Each outer hinge of a solar tracker's table sits near the end of a long crossbeam. This part props that end from the foot of the mast.

- It is held by an M16 bolt at each end. The upper bolt lies 1550 mm out from the lower one and 778 mm above it.
- Each bolt runs in a 25 mm sleeve that crosses the part.
- The forks are 43 mm wide inside. Welding pulls them, so leave 1 to 2 mm a side for shims.
- The mast's side is 50 mm from the lower bolt's axis, and its foot plate 47 mm below it. A plate lies 68 mm above the upper bolt.
- The beam's end presses down with up to 11.3 kN: 5.8 of wind, 3.3 as the gust is off centre, 2.2 of weight. Uplift reaches 6.9 kN.
- Outdoors; 600 a year.

The bolts are 1734 mm apart at a slope of 26.7°, so 11.3 kN on the beam's end becomes 11.3 / sin 26.7° = 25 kN of push. At this length buckling decides, and a hollow section resists it with little weight.

I take 60 x 40 x 3 mm in S355, the 40 mm side across the fork. Its weaker way has 13.4 cm⁴ and buckles at π² x 210000 x 134000 / 1734² = 92 kN, over three times the load. The 40 mm width leaves 1.5 mm a side for shims.

The tube is sawn square to 1794 mm, which puts its ends 30 mm beyond the bolts. The lower end then clears the mast by 10 mm and the foot plate by 7.

Each 25 mm cross hole takes a sleeve, which is welded in. Without it the bolt would squeeze the 3 mm walls together. The open ends let zinc in and out.

The part in OpenSCAD (millimetres):

```openscad
// Brace. It lies along x, with the origin midway between the bolts, which run along z.
// BRACE_LOW and BRACE_HIGH are the bolts' places on the tracker: out from the mast's axis, and up from the post's foot.

$fn = 96;

BRACE_H = 60;
BRACE_W = 40;
BRACE_WALL = 3;
BRACE_END = 30;
BRACE_LOW = [125, 1732];
BRACE_HIGH = [1675, 2510];
BRACE_SLEEVE = [25, 3.5];
BRACE_L = norm(BRACE_HIGH - BRACE_LOW);
eps = 0.01;

function around(circle, count, z = 0, start = 0) = [
    for (k = [0 : count - 1])
        let (a = start + 360 * k / count)
            [circle / 2 * cos(a), circle / 2 * sin(a), z]
];

// Holes that go down from the spots.
module drill(spots, d, depth) {
    for (spot = spots)
        translate(spot - [0, 0, depth + eps])
            cylinder(d = d, h = depth + 2 * eps);
}

module rounded_rectangle(w, h, r) {
    offset(r = r)
        square([w - 2 * r, h - 2 * r], center = true);
}

// EN 10219 hollow section.
module box_section(w, h, wall) {
    difference() {
        rounded_rectangle(w, h, 2 * wall);
        rounded_rectangle(w - 2 * wall, h - 2 * wall, wall);
    }
}

difference() {
    rotate([90, 0, 90])
        linear_extrude(height = 2 * (round(BRACE_L / 2) + BRACE_END), center = true)
            box_section(BRACE_H, BRACE_W, BRACE_WALL);
    drill(around(BRACE_L, 2, BRACE_W / 2), BRACE_SLEEVE[0], BRACE_W);
}
```
